This dividing-head spindle holds Morse 4 tooling (102.5 mm shank), drawn in from behind by an M16 bar, and carries the glass circle that measures the angle. Centre run-out must stay within 0.005 mm. From the nose end, in mm, it takes: a degree ring of 52 bore and its M52 x 1.5 nut, to 16.7; a 58 lip seal, 24 to 32; a bearing pair of 50 bore, 34 to 66; a spacer of 50 bore, to 96; parts of 42 bore, to 260, with the worm wheel's 12 x 8 x 18 key centred at 200; a bearing of 40 bore, to 278; an M40 x 1.5 nut; and a brake hub of 35 bore on a low 10 x 6 key, 292 to 318. The fixed rear cap, with a 32 hole for the drawbar, has its inner face at 320. Loads: 500 N thrust, 350 N down at 67 ahead of the nose, 30 N m. 200 a year.

Tool changes would score a soft socket, so the spindle is turned from 16MnCr5, case-hardened and ground.

A 58 mm collar is the seal's track, the front bearings' shoulder and the degree ring's stop. Behind it the seats get smaller, so the whole stack slides on from the rear. The 50 mm length ends at 94 mm and the 42 mm length at 259 mm, just short of the joints, so the nut clamps the parts and not a step. Grooves at the bearing shoulder and before the rear thread let the grinding wheel run out.

The socket is 107 mm deep, 4.5 mm more than the shank. A 22 mm bore behind it passes the drawbar; shanks with a tang meet that bore before they seat. The brake's low key leaves 2.8 mm of steel over the bore.

The spindle is 319 mm long, which leaves 1 mm of gap to the rear cap and still carries the brake hub over its full length. At 320 mm there would be no gap: the end face, 33 mm across, would rub round the cap's 32 mm hole.

Strength is ample: even 350 × 117 N mm on the step to 42 mm, about 6,100 mm³, gives under 7 MPa.

CAD program (build123d, mm):

```python
"""Spindle."""

from build123d import *

CUT = Mode.SUBTRACT
SLIP = 0.02
K5 = 0.01
MT4 = (31.267, 0.0519, 102.5)
HEAD_L = 250
BORE_D = 80
NOSE = 30
NOSE_D = 52
NUT_T = 6
INDEX_T = 13
RING_GAP = 0.3
DIAL_T = NOSE - NUT_T - RING_GAP - INDEX_T
FRONT_BEARING, REAR_BEARING = (50, 59.6, BORE_D, 32), (40, 52.8, BORE_D, 18)  # a pair of 7010, back to back, and a 6208
COLLAR_D = 58
WHEEL_BORE = 42
TAIL_D = 35
THROUGH_D = 22
SPACER_L = 50
WHEEL_T = 20
FRONT_Y = 4
FRONT_SPACER = 30
HUB_L = 44
WHEEL_KEY = (12, 8, 18, 5)
BRAKE_KEY = (10, 6, 20, 3.7)
FRONT_END = FRONT_Y + FRONT_BEARING[3]
HUB_Y = FRONT_END + FRONT_SPACER
WHEEL_Y = HUB_Y + HUB_L + SPACER_L + WHEEL_T / 2
REAR_Y = WHEEL_Y + WHEEL_T / 2 + SPACER_L
REAR_END = REAR_Y + REAR_BEARING[3]
BRAKE_L = 22
ARMATURE_L = 6
CAP_DEEP = 40
CAP_GAP = 1  # keeps the turning end face off the fixed rear cap
BRAKE_HUB_Y = HEAD_L + BRAKE_L + ARMATURE_L
SPINDLE_L = NOSE + HEAD_L + CAP_DEEP - CAP_GAP


def half_section(*corners):
    """The half section of a turned piece: (diameter, z) or (diameter, z, chamfer) at each corner."""
    at = [Vector(c[0] / 2, 0, c[1]) for c in corners]
    points = []
    for k, c in enumerate(corners):
        sides = (at[k - 1], at[(k + 1) % len(at)])
        points += [at[k] + (s - at[k]).normalized() * c[2] for s in sides] if len(c) > 2 else [at[k]]
    return Face(Wire.make_polygon(points))


def turned(*corners, mode=Mode.ADD):
    """A half section revolved about z."""
    add(Solid.revolve(half_section(*corners), 360, Axis.Z), mode=mode)


def groove(d, z, width):
    """A groove turned down to d, from z on."""
    turned((d, z), (d + 20, z), (d + 20, z + width), (d, z + width), mode=CUT)


def key_seat(size, shaft, at):
    """The floor of a keyway on the +x side of a shaft."""
    with BuildSketch(Plane.YZ.offset(shaft / 2 - size[3])) as s, Locations((0, at)):
        SlotOverall(size[2], size[0], rotation=90)
    return s.sketch


def morse(taper, depth):
    return taper[0] - taper[1] * depth


DIAL_SEAT, FRONT_SEAT = NUT_T + DIAL_T, NOSE + FRONT_Y
SPACER_SEAT, WHEEL_SEAT, REAR_SEAT, TAIL_SEAT = NOSE + FRONT_END, NOSE + HUB_Y - 2, NOSE + REAR_Y - 1, NOSE + REAR_END + 11
SOCKET_L, BRAKE_KEY_Y = MT4[2] + 4.5, BRAKE_HUB_Y - 2
SPINDLE_RELIEFS = ((FRONT_BEARING[0] - 0.6, FRONT_SEAT, 2), (REAR_BEARING[0] - 2.4, NOSE + REAR_END - 3, 3))
SPINDLE_KEYS = ((WHEEL_KEY, WHEEL_BORE, NOSE + WHEEL_Y), (BRAKE_KEY, TAIL_D, NOSE + BRAKE_KEY_Y))

d1, d2, end = FRONT_BEARING[0], REAR_BEARING[0], NOSE + REAR_END - 1
with BuildPart() as p:
    turned((MT4[0], 0), (NOSE_D, 0, 1), (NOSE_D, DIAL_SEAT), (COLLAR_D, DIAL_SEAT, 1), (COLLAR_D, FRONT_SEAT, 0.5),
           (d1 + K5, FRONT_SEAT), (d1 + K5, SPACER_SEAT), (d1 - SLIP, SPACER_SEAT), (d1 - SLIP, WHEEL_SEAT, 1), (WHEEL_BORE - SLIP, WHEEL_SEAT),
           (WHEEL_BORE - SLIP, REAR_SEAT, 0.5), (d2 + K5, REAR_SEAT), (d2 + K5, end), (d2, end), (d2, TAIL_SEAT, 1),
           (TAIL_D - SLIP, TAIL_SEAT), (TAIL_D - SLIP, SPINDLE_L, 1), (THROUGH_D, SPINDLE_L),
           (THROUGH_D, SOCKET_L), (morse(MT4, SOCKET_L), SOCKET_L))  # MT4 socket; M52 x 1.5 and M40 x 1.5 for the nuts
    for relief in SPINDLE_RELIEFS:
        groove(*relief)
    for size, d, at in SPINDLE_KEYS:
        extrude(key_seat(size, d, at), size[1], mode=CUT)

result = p.part
```
